Pinion between a sealed gearmotor and a pool robot's front wheel.

- Datum: the motor's mounting face, distances outward.
- Shaft: 8 mm, ends at 24 mm; two flats, 6 mm apart, over the last 14 mm; M4 thread in its end.
- Wheel: internal gear, 48 teeth, module 2, 20 degrees, profile shift 0.3, axis 36 mm away, open from 16 to 31 mm. It must turn at a quarter of the shaft's speed.
- In the way: the shaft seal up to 9 mm, in a nose with an 18.7 mm bore that ends at 13.5 mm; a flange of 34 mm round it up to 15 mm.
- Torque 0.6 N m at 108 rpm; 1.25 N m when a track jams.
- Runs ungreased in sandy, chlorinated water.
- Must come off for service. 60,000 a year.

A quarter of the speed means 12 teeth. So few would be undercut at 20 degrees, and a shift of 0.3 just avoids it. Thinned teeth give 0.4 mm of backlash with the wheel, so that sand passes. They are 12.5 mm wide and stand from 17.5 to 30 mm, clear of the flange and of the wheel's web. A jam puts 1.25 / 0.012 = 104 N on a tooth.

The shaft is too short to hold the gear by its teeth alone, so a 13 mm hub reaches back into the seal's nose and surrounds nearly the whole flatted length. A 2.5 mm web joins hub and toothed rim. The rim is 2.0 to 2.5 mm thick and the hub 2.4 to 2.7, but 3.4 to 3.7 behind the flats. The gap round the hub keeps that uneven shrinkage from the rim, and the moulded teeth stay round.

Acetal runs wet without grease. The bore is 0.1 mm tight at the web, where the torque passes, and opens toward the motor. An M4 screw through the web holds it on.

The model, in build123d:

```python
"""Drive pinion. Pressed on two flats, tightest at the web that brings the torque; they bear about 15 MPa at the rated torque and 30 when a track jams.
z points outward from the hub's inner end, which lies 10 mm from the motor's face; GEAR_X, PINION_X and MOTOR_X count from the robot's middle."""

import math
from build123d import *

CUT = Mode.SUBTRACT
DRAFT = 0.6  # degrees, the least on a moulded face


def polar(radius, angle, centre=(0, 0)):
    return centre[0] + radius * math.cos(math.radians(angle)), centre[1] + radius * math.sin(math.radians(angle))


TAB_T = 2.5  # the web that the screw bears on
MODULE, PRESSURE_ANGLE, SHIFT, BACKLASH = 2, 20, 0.3, 0.4
PINION_TEETH = 12
TOOTH = MODULE * (math.pi / 2 + 2 * SHIFT * math.tan(math.radians(PRESSURE_ANGLE)))
GEAR_X, GEAR_W, GEAR_POCKET, PINION_X = 166.5, 12.5, 15, 159
MOTOR_X = 149
SHAFT_D = 8
SHAFT_FLAT = 3
SHAFT_L = 24
SHAFT_CLEAR = 4.4
OUTPUT_FLATS = 2
PINION_SEAT = MOTOR_X + SHAFT_L - PINION_X


def outline(corners):
    """A face through corners (u, v) or (u, v, radius)."""
    points, edges, ends = [Vector(c[0], c[1]) for c in corners], [], []
    for k, corner in enumerate(corners):
        here = points[k]
        a, b = (points[k - 1] - here).normalized(), (points[(k + 1) % len(points)] - here).normalized()
        radius, half = corner[2] if len(corner) > 2 else 0, math.radians(a.get_angle(b)) / 2
        ends.append((here + a * (radius / math.tan(half)), here + b * (radius / math.tan(half))))
        if radius:
            edges.append(Edge.make_three_point_arc(ends[k][0], here + (a + b).normalized() * (radius / math.sin(half) - radius), ends[k][1]))
    edges += [Edge.make_line(ends[k - 1][1], ends[k][0]) for k in range(len(ends))]
    face = Face(Wire(edges))
    return face if face.normal_at().Z > 0 else -face


def oblong(length, width, radius=0, at=(0, 0)):
    return outline([(at[0] + i * length / 2, at[1] + j * width / 2, radius) for i, j in ((-1, -1), (1, -1), (1, 1), (-1, 1))])


def prism(face, start, end, plane=Plane.XY, draft=0):
    """The face, extruded along the plane's normal; with draft it narrows from start to end."""
    face, way = face if isinstance(face, Face) else outline(face), (0, 0, abs(end - start))
    solid = Solid.extrude_taper(face, way, draft) if draft else Solid.extrude(face, way)
    return plane.offset(start).location * (solid if end > start else solid.mirror(Plane.XY))


def rod(at, d, start, end, plane=Plane.XY, draft=0):
    """A pin or boss, d across at its end; with draft it is thicker at its start."""
    base = Plane(plane.from_local_coords((*at, start)), z_dir=plane.z_dir * math.copysign(1, end - start))
    length = abs(end - start)
    return Solid.make_cone(d / 2 + length * math.tan(math.radians(draft)), d / 2, length, base) if draft else Solid.make_cylinder(d / 2, length, base)


def around(solid, count, start=0):
    return [solid.rotate(Axis.Z, start + k * 360 / count) for k in range(count)]


def gear(teeth, tip_r, root_r, thickness, start, end):
    """Involute teeth with a draft of 0.6 degrees at tips and roots and about 0.9 on the flanks; one tooth points along x."""
    pitch_r, angle = MODULE * teeth / 2, math.radians(PRESSURE_ANGLE)
    base_r = pitch_r * math.cos(angle)

    def section(less, z):
        def half(r):
            pressure = math.acos(base_r / max(r, base_r))
            return math.degrees((thickness / 2 - less * 1.3) / pitch_r + math.tan(angle) - angle - math.tan(pressure) + pressure)

        def spot(r, a):
            return Vector(*polar(r - less, a), z)

        low, edges = max(root_r, base_r), []
        radii = [low + (tip_r - low) * t for t in (0, 0.15, 0.4, 0.7, 1)]
        for k in range(teeth):
            a, step = k * 360 / teeth, 360 / teeth
            up, down = [spot(r, a - half(r)) for r in radii], [spot(r, a + half(r)) for r in radii[::-1]]
            foot, heel, toe = spot(root_r, a - half(low)), spot(root_r, a + half(low)), spot(root_r, a + step - half(low))
            edges += [Edge.make_line(foot, up[0])] if low > root_r else []
            edges += [Edge.make_spline(up), Edge.make_line(up[-1], down[0]), Edge.make_spline(down)]
            edges += [Edge.make_line(down[-1], heel)] if low > root_r else []
            edges.append(Edge.make_line(heel, toe))
        return Wire(edges)

    return Solid.make_loft([section(0, start), section((end - start) * 0.01, end)], ruled=True)


def pinion_teeth(start):
    pitch_r = MODULE * PINION_TEETH / 2
    return gear(PINION_TEETH, pitch_r + MODULE * (1 + SHIFT), pitch_r - MODULE * (1.25 - SHIFT), TOOTH - BACKLASH / 2, start, start + GEAR_W)


def d_shaft(start, end, play=0, flats=1):
    """The flatted end of a motor shaft, or the bore that takes it, with that play at its floor."""
    draft = DRAFT if play else 0
    flat = prism(oblong(SHAFT_D, 2 * SHAFT_D, at=(SHAFT_FLAT + (SHAFT_D + play) / 2, 0)), end, start - 1, draft=draft)
    return rod((0, 0), SHAFT_D + play, start, end, draft=draft) - around(flat, flats)


def shaft_bore(seat, play=0.02, flats=1):
    """Takes a motor's flatted shaft up to its end, with a lead-in and the hole of the screw that holds it."""
    return [d_shaft(-1, seat, play, flats), rod((0, 0), SHAFT_CLEAR, 0, seat + 10), rod((0, 0), SHAFT_D, -1, 0.5, draft=45)]


start = GEAR_X - PINION_X
with BuildPart() as pinion:
    add(pinion_teeth(start))
    add(rod((0, 0), GEAR_POCKET + 1, start - 1, PINION_SEAT, draft=DRAFT), mode=CUT)
    add(rod((0, 0), GEAR_POCKET, start + GEAR_W + 1, PINION_SEAT + TAB_T, draft=1), mode=CUT)
    add(rod((0, 0), SHAFT_D + 5, PINION_SEAT + 1, 0, draft=DRAFT))
    add(shaft_bore(PINION_SEAT, -0.1, OUTPUT_FLATS), mode=CUT)

result = pinion.part
```
